Live copper bars at 44.4 V lie under a 160 mm square window, with 25 mm corners, in a drone's 4.76 mm frame plate, and people change batteries right above them. This part must stop dropped tools and drips from reaching the bars, yet let four power sockets be plugged from above. From the window's centre (x to the right as you face aft, y aft) and the plate's top, the sockets are 15 x 33 mm, with both forward corners cut by 3 mm, at x = 13, 30, 47 and 64, y = -18, and end 13.2 mm down; the highest cable lug is 14.8 mm down. The plate has M3 threads at (±86, 58) and (±86, -7), and the bars and their lugs stay within x = ±70 near y = 53. Build rate: 24 a year.

The job calls for an insulator of odd shape in small numbers, so it is printed in PA12 with no mould.

It is a shallow tray sunk into the window, which keeps the space above free for plugs and leads. The tray is 159.2 mm square, 0.4 mm clear all round, with 2 mm walls and floor. The floor's underside lies 14.3 mm below the plate's top, only 0.5 mm above the highest cable lug, so the tray cannot be deeper. A flange 166 mm square covers the gap to the plate, and four ears take the M3 screws.

Each socket has its own opening of 16 x 34 mm, its forward corners cut by 3 mm too. One opening of 67 x 34 mm round all four would leave three slits 2 mm wide between them, wider still at the cut corners, and a washer or a thin hex key would fall through onto the live bars. A 1 mm web stands in each slit instead, and the gap round each socket is 0.5 mm, or 0.7 mm at its cut corners. A lip 2 mm high round the four openings turns drips away, and the webs rise as high. The water leaves instead through two 2.5 mm holes at (±73, 53), outside the bars and their lugs. Plain holes would hold it back: surface tension bears nearly 12 mm of water in such a hole, and floor and lip together give only 4 mm. So each hole has a spout under the floor, 10 mm long, 2.5 mm in bore and 5 mm outside, and the water has 14 mm of head before it can pass the lip. The spouts begin at x = ±70.5, still outside the bars and lugs.

CAD program (CadQuery, mm):

```python
"""Bus cover. A tray in the upper plate's window, over the bus, with an opening for each of the four sockets.
The window's centre lies at x = 0, y = -158, and the plate's top at z = 31.76."""

import cadquery as cq

CLEAR = {2.5: 2.9, 3: 3.4, 4: 4.5, 5: 5.5, 6: 6.6}
PRINT_PLAY = 0.4  # on a printed hole
FRAME_GAP = 54
PLATE_T = 4.76
FRAME_TOP = FRAME_GAP / 2 + PLATE_T
PACK_SOCKET_XS = (13, 30, 47, 64)
PACK_SOCKET_Y = -176
PACK_PLUG = (15, 33)
PACK_CUT = 3  # on both forward corners of a socket
BUS_WINDOW_Y, BUS_WINDOW, BUS_WINDOW_R = -158, 160, 25
COVER_Z, COVER_T, COVER_SCREWS, COVER_DRAINS = 17.5, 2, [(x, y) for x in (-86, 86) for y in (-100, -165)], [(x, -105) for x in (-73, 73)]
SPOUT_D, SPOUT_L = 5, 10  # under each drain


def rounded(size, radius, z, height):
    """A square block with round corners, centred on the window, from z up."""
    return cq.Workplane("XY", origin=(0, BUS_WINDOW_Y, z)).rect(size, size).extrude(height).edges("|Z").fillet(radius)


size, radius, floor = BUS_WINDOW - 2 * PRINT_PLAY, BUS_WINDOW_R - PRINT_PLAY, COVER_Z + COVER_T
wide, long = PACK_SOCKET_XS[-1] - PACK_SOCKET_XS[0] + PACK_PLUG[0], PACK_PLUG[1]
side, end = (PACK_PLUG[0] + 1) / 2, (PACK_PLUG[1] + 1) / 2  # half an opening, 0.5 clear of its socket

top = cq.Workplane("XY", origin=(0, 0, FRAME_TOP))
ears = top.pushPoints([(x * 0.95, y) for x, y in COVER_SCREWS]).slot2D(0.1 * COVER_SCREWS[-1][0] + 9, 9).extrude(COVER_T)
screws = top.pushPoints(COVER_SCREWS).circle((CLEAR[3] + PRINT_PLAY / 2) / 2).extrude(COVER_T)
flange = rounded(BUS_WINDOW + 6, BUS_WINDOW_R + 3, FRAME_TOP, COVER_T).union(ears).cut(screws)

cover = (
    rounded(size, radius, COVER_Z, FRAME_TOP - COVER_Z)
    .union(flange)
    .cut(rounded(size - 2 * COVER_T, radius - COVER_T, floor, FRAME_TOP))
)

# a lip keeps drips out of the sockets' openings
lip = (
    cq.Workplane("XY", origin=((PACK_SOCKET_XS[0] + PACK_SOCKET_XS[-1]) / 2, PACK_SOCKET_Y, floor))
    .box(wide + 5, long + 5, COVER_T, centered=(True, True, False))
)
cover = cover.union(lip)

# an opening for each socket, through lip and floor, with a web between each two
opening = (
    cq.Workplane("XY")
    .polyline([(side, end), (-side, end), (-side, PACK_CUT - end), (PACK_CUT - side, -end), (side - PACK_CUT, -end), (side, PACK_CUT - end)])
    .close()
    .extrude(COVER_T, both=True)
)
for x in PACK_SOCKET_XS:
    cover = cover.cut(opening.translate((x, PACK_SOCKET_Y, floor)))

# drains beside the bus; the spouts give the head that overcomes surface tension
drains = cq.Workplane("XY", origin=(0, 0, floor)).pushPoints(COVER_DRAINS)
cover = (
    cover
    .union(drains.circle(SPOUT_D / 2).extrude(-(COVER_T + SPOUT_L)))
    .cut(drains.circle(2.5 / 2).extrude(-(COVER_T + SPOUT_L)))
)

result = cover
```
